- The live socket in a welding torch: the cable plugs in behind, the exchangeable neck in front. It passes 350 A, gas and, on the axis, the welding wire's 4.5 mm liner.
- Lengths from its rear face. Housing: laminate, bore 26 mm, ending at 58.8 mm; 6 mm pins at 34.3 mm, top and bottom; a nylon M4 set screw at 19.3 mm, top, its end 9.7 mm off the axis.
- Plug: 15.9 mm across, 21.8 mm deep. Needs an O-ring of 1.5 mm cord and two contact rings (coil 2.7 mm, 200 A each), all kept on this side.
- A spring plunger, 4 × 10.7 mm, faces the plug's end 5.85 mm above the axis.
- Neck: shank 15.85 mm from 36.8 mm on, with its own O-ring at 40.8 mm, then a cone of 24 degrees included, 22.2 mm across at 66.8 mm. Beyond it are slots 8.03 mm (top) and 6.3 mm (bottom) wide, from 67.4 to 74.6 mm, with floors 11.3 mm off the axis.
- An M32 × 1.5 nut reaches back to 60.8 mm and pulls with 1 kN.
- Twist from the neck: 9.1 N m.
- 1,500 a year.

Current, a precise cone and a thread in one round piece point to free-cutting brass, C360. Cone and thread are turned in one chucking, so that the nut pulls straight, and the whole is silver plated.

At the rear, a 16 mm bore takes the plug. The contact grooves have a root of 20.5 mm, which squeezes the coils by about a seventh; each carries 175 A. The O-ring sits behind them, nearest the mouth.

A 6 mm hole through the web joins the two sockets for gas and liner. The plunger is sunk in the same web.

At the front two dogs are left standing, 8 and 6 mm wide and 6.2 mm long. The wide one has 0.03 mm of play in its slot and sets the neck's direction. The narrow one has 0.3 mm, so it can't fight the cone. Twist puts 9.1 N m / 13.1 mm = 700 N on the wide dog, 3.4 mm from its 8 × 3.2 mm root, which bends it with 70 MPa.

The 32 mm thread makes a shoulder that stops on the housing's end.

The model, in build123d:

```python
"""Receiver. z runs forward from its rear face, y up. Names in _X and _XS are stations along the torch, where that face lies at 87.2."""

import math
from typing import NamedTuple
from build123d import *

class Round(float):
    """A corner's radius in a profile, where a plain number is a chamfer."""


class Drilled(NamedTuple):
    """A hole: its mouth is sunk to `sink`; with a pitch it is tapped to its depth. It ends in a point, flat, or through."""
    d: float
    depth: float
    sink: float = 0
    pitch: float = 0
    end: str = "point"
    reamed: bool = False

    @property
    def core(self):
        return self.d - self.pitch

    @property
    def core_depth(self):
        return self.depth + 2 * self.pitch


def sin(angle):
    return math.sin(math.radians(angle))


def cos(angle):
    return math.cos(math.radians(angle))


def tan(angle):
    return math.tan(math.radians(angle))


def polar(radius, angle):
    return radius * cos(angle), radius * sin(angle)


TOP = 90
BOTTOM = 270
DRILL_POINT = 118
SEAL_GROOVE = 2.1
MOUNT_X = HOUSING_X = 10
KEY_X = 106.5
RECEIVER_X = 87.2
RECEIVER_PIN_X = 121.5
CONNECTOR_X = 124
NECK_SEAT_X = 154
HOUSING_L = 136
SOCKET_D = 26
CONTACT_GROOVE = 3
PLUG_CONTACT_XS = (95, 99.5)
SOCKET_SEAL_X = 90.5
GAS_BORE = 6
CONE_ANGLE = 24
CONE_D = 22.2
SHANK_BORE = 16
DOGS, DOG_D, DOG_R, DOG_L = ((TOP, 8), (BOTTOM, 6)), 29.4, 11.5, 6.2  # angle and width: unlike, so that the neck goes in one way only; they enter before the thread
NUT_THREAD_D = 32


def cone_x(d):
    """The station at which the cone has that diameter."""
    return NECK_SEAT_X - (CONE_D - d) / 2 / tan(CONE_ANGLE / 2)


def cone_d(x):
    return CONE_D + 2 * (x - NECK_SEAT_X) * tan(CONE_ANGLE / 2)


RECEIVER_REAR_D, RECEIVER_D, RECEIVER_SHOULDER, RECEIVER_FACE = 24.4, SOCKET_D - 0.05, HOUSING_X + HOUSING_L - RECEIVER_X, NECK_SEAT_X - RECEIVER_X
RECEIVER_L, PLUG_FLOOR, SHANK_FLOOR = RECEIVER_FACE + DOG_L, 22.3, CONNECTOR_X - 0.5 - RECEIVER_X
RECEIVER_OUTSIDE = [(RECEIVER_REAR_D, 0, 0.6), (RECEIVER_REAR_D, 27), (RECEIVER_D, 29), (RECEIVER_D, RECEIVER_SHOULDER), (NUT_THREAD_D, RECEIVER_SHOULDER, 0.9),
                    (NUT_THREAD_D, RECEIVER_FACE, 0.9), (DOG_D, RECEIVER_FACE), (DOG_D, RECEIVER_L, 0.5)]
RECEIVER_BORE = [(16, 0, 0.8), (16, PLUG_FLOOR), (GAS_BORE, PLUG_FLOOR, 0.5), (GAS_BORE, SHANK_FLOOR), (SHANK_BORE, SHANK_FLOOR),
                 (SHANK_BORE, cone_x(SHANK_BORE) - RECEIVER_X), (cone_d(NECK_SEAT_X + 1), RECEIVER_FACE + 1), (cone_d(NECK_SEAT_X + 1), RECEIVER_L)]
RECEIVER_GROOVES = [(x - RECEIVER_X - CONTACT_GROOVE / 2, CONTACT_GROOVE, 20.5) for x in PLUG_CONTACT_XS]
SOCKET_SEAL_GROOVE = (SOCKET_SEAL_X - RECEIVER_X - SEAL_GROOVE / 2, SEAL_GROOVE, 18.35)  # the seal stays in this socket when the plug is drawn
KEY_SEAT = Drilled(4.2, 2.5, end="flat")
RECEIVER_PIN_ANGLES = (TOP, BOTTOM)
RECEIVER_PIN_SEAT = Drilled(6, 3.2, sink=6.5, end="flat", reamed=True)
PLUG_PIN_SPOT = (0, 5.85)
PLUNGER_D = 4
PLUNGER_L = 10.7
PLUG_PIN_HOLE = Drilled(PLUNGER_D + 0.05, PLUNGER_L, end="flat")


def half_section(outside, bore=None):
    """The sketch that a round piece is revolved from; without a bore it is solid."""
    corners = outside + (bore or [(0, outside[0][1]), (0, outside[-1][1])])[::-1]
    with BuildSketch() as half:
        Polygon(*[(d / 2, z) for d, z, *_ in corners], align=None)
        for d, z, edge in [corner for corner in corners if len(corner) == 3]:
            (fillet if isinstance(edge, Round) else chamfer)(half.vertices().sort_by_distance((d / 2, z, 0))[0], edge)
    return Plane.XZ * half.sketch


def cut_grooves(*grooves, inside=False):
    for z, width, root in grooves:
        low, high = (0, root) if inside else (root, root + 12)
        revolve(half_section([(high, z), (high, z + width)], [(low, z), (low, z + width)]), Axis.Z, mode=Mode.SUBTRACT)


def cut_holes(hole, places):
    """Drills the hole along -z of each place."""
    depth = hole.depth if hole.end == "through" else hole.core_depth
    above = 0.1
    wall = [(hole.sink + 2 * above, above), (hole.d, -(hole.sink - hole.d) / 2)] if hole.sink else [(hole.d, above)]
    wall += [(hole.d, -hole.depth)] + [(hole.core, -hole.depth), (hole.core, -depth)] * (depth > hole.depth)
    tip = depth + (hole.end == "point") * hole.core / 2 / tan(DRILL_POINT / 2)
    with BuildPart(mode=Mode.PRIVATE) as drill:
        revolve(half_section(wall, [(0, above), (0, -tip)]), Axis.Z)
    with Locations(*places):
        add(drill.part, mode=Mode.SUBTRACT)


def radial(angle, radius, z):
    """A place on a round piece: its z points outward, its x along the piece."""
    return Plane((*polar(radius, angle), z), x_dir=(0, 0, 1), z_dir=(*polar(1, angle), 0)).location


def on_back(spot, z=0):
    return Location((*spot, z), (180, 0, 0))


with BuildPart() as receiver:
    revolve(half_section(RECEIVER_OUTSIDE, RECEIVER_BORE), Axis.Z)
    cut_grooves(SOCKET_SEAL_GROOVE, *RECEIVER_GROOVES, inside=True)
    with BuildSketch(Plane.XY.offset(RECEIVER_FACE)):  # two dogs are left standing at the mouth
        Circle(DOG_D)
        for angle, width in DOGS:
            with PolarLocations(DOG_R, 1, angle):
                Rectangle(DOG_D / 4, width, align=(Align.MIN, Align.CENTER), mode=Mode.SUBTRACT)
    extrude(amount=DOG_L, mode=Mode.SUBTRACT)
    cut_holes(KEY_SEAT, [radial(TOP, RECEIVER_REAR_D / 2, KEY_X - RECEIVER_X)])
    cut_holes(RECEIVER_PIN_SEAT, [radial(a, RECEIVER_D / 2, RECEIVER_PIN_X - RECEIVER_X) for a in RECEIVER_PIN_ANGLES])
    cut_holes(PLUG_PIN_HOLE, [on_back(PLUG_PIN_SPOT, PLUG_FLOOR)])

result = receiver.part
```
